This part carries a car tailgate latch and its key cylinder in the damp, passing 9 kN along the striker's path to two M6 screws. On the first face (x from the striker's centreline, y from the bend, z from outside), pivots with 8.4 mm noses end flush at (21.5, -55.5) and (-25, -44.5), and a 4.4 mm rivet at (50.7, -41.5); an 8 mm striker, 2 mm off line, enters from -y until its centre reaches y = -48.5, and a pawl slides at z = -3.2. A claw turns on the first pivot, its steel starting at z = -3.3; when a slam squeezes its rubber stop, its horn must meet metal at (15.5, -28.4). The second face, bent back 55 degrees, takes at (0, 26.3) a cylinder with 4 mm studs on a 20 mm radius at 90, 190 and 335 degrees, passed through with its 22.6 mm cam, whose finger reaches 19 mm at 225 degrees; a cover clips over edges at x = -55.5, x = 65.5 and y = 66, and its 6.5 mm post enters at (-26.3, 13). Make 300,000 yearly.

I use 2 mm S355, blanked from coil, formed, then pierced so that bending does not shift the holes, and zinc plated against the damp. The striker's slot runs 35 mm in and cuts the first face open, so its edges turn down into 9 mm flanges, with 4 mm notches to free their ends beside the bend. As far in as the rod runs, the slot leaves at least 2.4 mm on each side of it when it is on line, and 0.4 mm on the near side when it is 2 mm off.

Beads sunk 1.2 mm bring the inner surface to z = -3.2, where the pawl slides. Two of them run on over the bend and stiffen it. The pivot and rivet holes are countersunk at 90 degrees, so the flared noses finish flush.

On the second face a 27 mm hole, with a 10 mm one breaking into its side, lets cam and finger through. Three 4.4 mm holes take the studs, which locate the cylinder. There is also a lanced bridge in the first face, an open 5.4 mm hole, and a 6.8 mm hole in the second face.

The model, in CadQuery:

```python
"""Base plate."""

from math import cos, radians, sin, tan
import cadquery as cq

T = 2
BEND, BEND_R = 55, 6
LEFT, RIGHT, FRONT = -52.5, 62.5, -74.5
FLANGE, FLANGE_R, CORNER_R = 9, 4, 12
SLANT = ((RIGHT, -39), (44.5, FRONT))
TOP_LEFT, TOP_RIGHT, TOP_END, TOP_R, TOP_CORNER_R = -55.5, 65.5, 66, 30, 6
NOTCH, NOTCH_DEPTH, SIDE_NOTCH_Y, FRONT_NOTCH_X = 4, 6, -5.2, (-36.5, 32.5)
SLOT = ((6.7, FRONT, 4), (6.4, -60, 30), (7.1, -52, 30), (5.3, -39.5, 5.2))
BEAD_W, BEAD_H, BEAD_SLOPE = 5.8, 1.2, 40
RIB_TOP = 27
RIBS = ((-40.5, ((-40.5, -26.5), (-27.5, -23.4), (-19.5, -24.2)), (7.3, 14)), (44, ((44, -17),), ()))  # x, corners after the bend, their radii
SHORT_BEAD = ((-39.7, -62.8), (-28, -64.5), (-20.5, -63.9))
LANCE_AT, LANCE_ANGLE, LANCE_L, LANCE_W, LANCE_H, LANCE_GAP = (15.5, -28.4), 117, 12, 5, 3.5, 0.1
OPEN_HOLE_AT, OPEN_HOLE_D = (41.3, -55.3), 5.4
CLAW_AT, PAWL_AT, RIVET_AT = (21.5, -55.5), (-25, -44.5), (50.7, -41.5)
BUSH_NOSE_D, BUSH_SINK_D = 8.4, 10.4
RIVET_NOSE_D, RIVET_SINK_D = 4.4, 6
RIVETED = ((CLAW_AT, BUSH_NOSE_D, BUSH_SINK_D), (PAWL_AT, BUSH_NOSE_D, BUSH_SINK_D), (RIVET_AT, RIVET_NOSE_D, RIVET_SINK_D))
POST_AT = (-26.3, 13)
POST_D = 6.5
CYLINDER_Y = 26.3
CYLINDER_HOLE_D, FINGER_HOLE_AT, FINGER_HOLE_D = 27, (-11, -10), 10  # the finished cylinder goes through the plate with its cam on
STUD_D = 4
STUD_R = 20
STUD_ANGLES = (90, 190, 335)
FOLD = cq.Location((0, 0, 0), (1, 0, 0), -BEND)


def polar(r, angle):
    return r * cos(radians(angle)), r * sin(radians(angle))


def rounded(points, radii, close=False):
    """A wire of straight lines through points, each corner rounded to its radius."""
    points = [cq.Vector(*p) for p in points]
    corners = []
    for i, (p, r) in enumerate(zip(points, radii)):
        if r:
            u = (points[i - 1] - p).normalized()
            v = (points[(i + 1) % len(points)] - p).normalized()
            half = u.getAngle(v) / 2
            setback = r / tan(half)
            corners.append((p + u * setback, p + (u + v).normalized() * (r / sin(half) - r), p + v * setback))
        else:
            corners.append((p,))
    edges = []
    for corner, following in zip(corners, corners[1:] + (corners[:1] if close else [])):
        if len(corner) == 3:
            edges.append(cq.Edge.makeThreePointArc(*corner))
        edges.append(cq.Edge.makeLine(corner[-1], following[0]))
    return cq.Wire.assembleEdges(edges)


def outline(plane, *corners):
    """A closed wire on a plane through corners (x, y) or (x, y, radius)."""
    wire = rounded([c[:2] for c in corners], [c[2] if len(c) > 2 else 0 for c in corners], close=True)
    return cq.Workplane(plane).newObject([wire.moved(cq.Location(plane))]).toPending()


def mirrored(half):
    """The corners of a right half, then those of the left one."""
    return [*half, *((-x, *rest) for x, *rest in reversed(half))]


def oblong(plane, x0, y0, x1, y1):
    return outline(plane, (x0, y0), (x1, y0), (x1, y1), (x0, y1))


def sunk_beads(d):
    """Two beads run over the bend; the pawl slides on the left one and on the short one."""
    slope = radians(BEAD_SLOPE)
    floor, z = BEAD_W / 2 + d * tan(slope / 2), -BEAD_H - d
    half = ((floor, z, 1 + d), (floor + 2 / tan(slope), z + 2))
    paths = [cq.Wire.assembleEdges([cq.Edge.makeThreePointArc(*(cq.Vector(*p) for p in SHORT_BEAD))])]
    for x, tail, radii in RIBS:
        top = (FOLD * cq.Location((x, RIB_TOP, 0))).toTuple()[0]
        paths.append(rounded((top, (x, 0), *tail), (0, BEND_R, *radii, 0)))
    beads = cq.Workplane("XY")
    for path in paths:
        ends = []
        for k in (0, 1):
            at, along = path.positionAt(k), path.tangentAt(k)
            up = cq.Plane(FOLD).zDir if at.y > 0 else cq.Vector(0, 0, 1)
            ends.append(cq.Plane(at, up.cross(along), along))
        bead = outline(ends[0], *mirrored(half)).sweep(path, transition="transformed")
        for end, turn in zip(ends, (1, -1)):
            bead = bead.union(outline(end, (0, z), *half, (0, z + 2)).revolve(180, (0, 0, 0), (0, turn, 0)))
        beads.add(bead)
    return beads


def plate_form(d):
    """All that lies under the plate's outside (d = 0) or under its inside (d = T)."""
    far, deep, step = 80, -75, d - T / 2
    _, end_y, end_z = (FOLD * cq.Location((0, far, -d))).toTuple()[0]
    level = cq.Plane.XY((0, 0, -d))
    form = outline(level, (LEFT, 0), (LEFT, FRONT, CORNER_R), (*SLANT[1], CORNER_R), (*SLANT[0], CORNER_R), (RIGHT, 0))
    if d:
        form = form.offset2D(-d, "intersection")
    form = (
        form.extrude(deep + d)
        .faces(">Z").edges("not >Y").fillet(FLANGE_R - d)
        .cut(oblong(cq.Plane.XY((0, 0, deep - 1)), -far, SIDE_NOTCH_Y + step, far, far).extrude(far))
        .union(oblong(level, FRONT_NOTCH_X[0] + step, FRONT - 10, FRONT_NOTCH_X[1] - step, FRONT + 10).extrude(deep + d))
        .union(
            outline(
                cq.Plane.YZ((-far, 0, 0)),
                (SIDE_NOTCH_Y + step, deep),
                (end_y, deep),
                (end_y, end_z),
                (-d * tan(radians(BEND / 2)), -d, BEND_R - d),
                (SIDE_NOTCH_Y + step, -d),
            ).extrude(2 * far)
        )
    )

    # The rims of the beads are the edges that the cut leaves on the skin
    skin = cq.Compound.makeCompound(form.shells().vals())
    creases = cq.Compound.makeCompound(form.edges().vals())

    def is_rim(edge):
        middle = cq.Vertex.makeVertex(*edge.positionAt(0.5).toTuple())
        return middle.distance(skin) < 0.01 < middle.distance(creases)

    form = form.cut(sunk_beads(d)).edges().filter(is_rim).fillet(3 - d)

    # A bridge, sheared along both sides, that stops the claw's horn behind the rubber stop
    across = cq.Plane((*LANCE_AT, -d), (*polar(1, LANCE_ANGLE), 0), (*polar(1, LANCE_ANGLE - 90), 0))
    lance = outline(across, (-LANCE_L / 2, 0), (0, -LANCE_H, 1 + d), (LANCE_L / 2, 0))
    return form.cut(lance.extrude(LANCE_W / 2 - d * LANCE_GAP / T, both=True))


def plate_cuts():
    """What is punched out of the slotted face, and out of the cylinder face."""
    base, height = cq.Plane.XY((0, 0, -FLANGE - 1)), 2 * (FLANGE + 1)
    lower = outline(base, *mirrored(((20, FRONT - 20), (20, FRONT), *SLOT))).extrude(height)
    lower = lower.union(oblong(base, FRONT_NOTCH_X[0], FRONT - 20, FRONT_NOTCH_X[1], FRONT).extrude(height))
    for edge, top, out in ((LEFT, TOP_LEFT, -1), (RIGHT, TOP_RIGHT, 1)):
        root, y0, y1 = edge - out * NOTCH_DEPTH, SIDE_NOTCH_Y - NOTCH / 2, SIDE_NOTCH_Y + NOTCH / 2
        notch = outline(base, (root, y0, 1.9), (root, y1, 1.9), (top + out * 0.1, y1, 2.5), (top + out * 0.1, 0), (top + out * 9, 0), (top + out * 9, y0))
        lower = lower.union(notch.extrude(height))
    lower = (
        lower.pushPoints([(x, FRONT - 10) for x in FRONT_NOTCH_X])
        .slot2D(2 * (NOTCH_DEPTH + 10), NOTCH, 90)
        .extrude(height)
        .pushPoints([OPEN_HOLE_AT])
        .circle(OPEN_HOLE_D / 2)
        .extrude(height)
    )
    upper = (
        cq.Workplane(cq.Plane(FOLD))
        .pushPoints([POST_AT])
        .circle(POST_D / 2 + 0.15)
        .extrude(T + 1, both=True)
        .center(0, CYLINDER_Y)
        .circle(CYLINDER_HOLE_D / 2)
        .extrude(T + 1, both=True)
        .pushPoints([FINGER_HOLE_AT])
        .circle(FINGER_HOLE_D / 2)
        .extrude(T + 1, both=True)
        .pushPoints([polar(STUD_R, a) for a in STUD_ANGLES])
        .circle(STUD_D / 2 + 0.2)
        .extrude(T + 1, both=True)
    )
    return lower, upper


def top_outline(front):
    return outline(cq.Plane(FOLD), (TOP_LEFT, front), (TOP_RIGHT, front), (TOP_RIGHT, TOP_END, TOP_CORNER_R), (TOP_LEFT, TOP_END, TOP_R))


lower_cuts, upper_cuts = plate_cuts()

# the rear edge is trimmed along y, so it leans under
top_face = cq.Face.makeFromWires(top_outline(-6).val().moved(cq.Location((0, -9, 0))))
top_blank = cq.Solid.extrudeLinear(top_face, cq.Vector(0, 18, 0))
blank = (
    oblong(cq.Plane.XY((0, 0, 1)), LEFT - 1, FRONT - 1, RIGHT + 1, SIDE_NOTCH_Y)
    .extrude(-FLANGE - 1)
    .union(cq.Workplane(obj=top_blank))
)

plate = plate_form(0).cut(plate_form(T)).intersect(blank).cut(lower_cuts).cut(upper_cuts)
for at, nose, sink in RIVETED:
    plate = plate.copyWorkplane(cq.Workplane("XY")).pushPoints([at]).cskHole(nose + 0.1, sink, 90, T)

result = plate
```
